- Role: rear plate of a robot's control head. It joins the head to the mast, and the head comes off it for service.
- Datum: the middle of the head's back, which leans back by 15 degrees. Sizes run up and across this plane.
- Head: 294 mm wide and 207 mm high along the slope, corner radius about 25 mm, about 3 kg. Its inner frame has M3 threads at (±133, ±89) and (0, 93).
- Mast: upright steel box, 165 mm wide, rising through the head's lower edge. Its rear face crosses the plane 19 mm above the datum, just below the mast's top.
- Load: a push of 150 N at the head's top edge, 79 mm above the mast's top.
- Visible from behind; indoors.
- One a robot, 300 a year.

The mast passes through the lower half of this plane and leaves it just below its own top. So the plate is a flat panel with a notch, welded to the mast where they meet. I laser-cut it from 2 mm DC01.

The notch is 166 mm wide, 0.5 mm clear on each side of the mast, and ends 19 mm above the middle. The legs beside it are 63.5 mm wide and reach the two lower screws. Above the notch the plate is whole and hides the mast's end.

The outline is 293 x 206 mm, half a millimetre inside the head all round, so it doesn't stand out past the edge. Five 3.4 mm holes take screws from behind.

The push bends the plate most at the notch's top, 84 mm down the slope from the head's top edge. The mast holds it there over 165 mm, not over its full width: 150 × 84 = 12,600 N mm on 165 × 2²/6 = 110 mm³, or 115 MPa. DC01 can yield from 140 MPa, so the plate holds, with little to spare.

CAD program (FreeCAD, mm):

```python
"""Head back."""

import FreeCAD as App
import Part
from FreeCAD import Vector
from math import cos, radians, sin

SIDES = (1, -1)  # left, right
CLEAR = {3: 3.4, 4: 4.5, 5: 5.5, 6: 6.6, 8: 9}  # clearance holes, ISO 273
BRACKET_T = 2
MAST_X0 = 311
MAST_W = 165
HEAD_X = 343
HEAD_W = 294
HEAD_H = 200
HEAD_R = 25
HEAD_LEAN = 15
HEAD_SLOPE = HEAD_H / cos(radians(HEAD_LEAN))
HEAD_GAP = 0.25
HEAD_SCREWS = [(a * 133, b * 89) for a in SIDES for b in SIDES] + [(0, 93)]


def holes(plate, points, d):
    """Round holes in the plate at hand."""
    return plate.cut([Part.makeCylinder(d / 2, BRACKET_T + 2, Vector(x, y, -1)) for x, y in points])


notch_top = (HEAD_X - HEAD_GAP / cos(radians(HEAD_LEAN)) - MAST_X0) / sin(radians(HEAD_LEAN)) - HEAD_SLOPE / 2
width, height = HEAD_W - 1, HEAD_SLOPE - 1
back = Part.makeBox(width, height, BRACKET_T, Vector(-width / 2, -height / 2, 0))
back = back.makeFillet(HEAD_R, [e for e in back.Edges if e.BoundBox.ZLength > BRACKET_T / 2])
notch = Part.makeBox(MAST_W + 1, HEAD_SLOPE, BRACKET_T + 2, Vector(-(MAST_W + 1) / 2, notch_top - HEAD_SLOPE, -1))
back = back.cut(notch)
back = holes(back, HEAD_SCREWS, CLEAR[3])

result = back
Part.show(result)
```
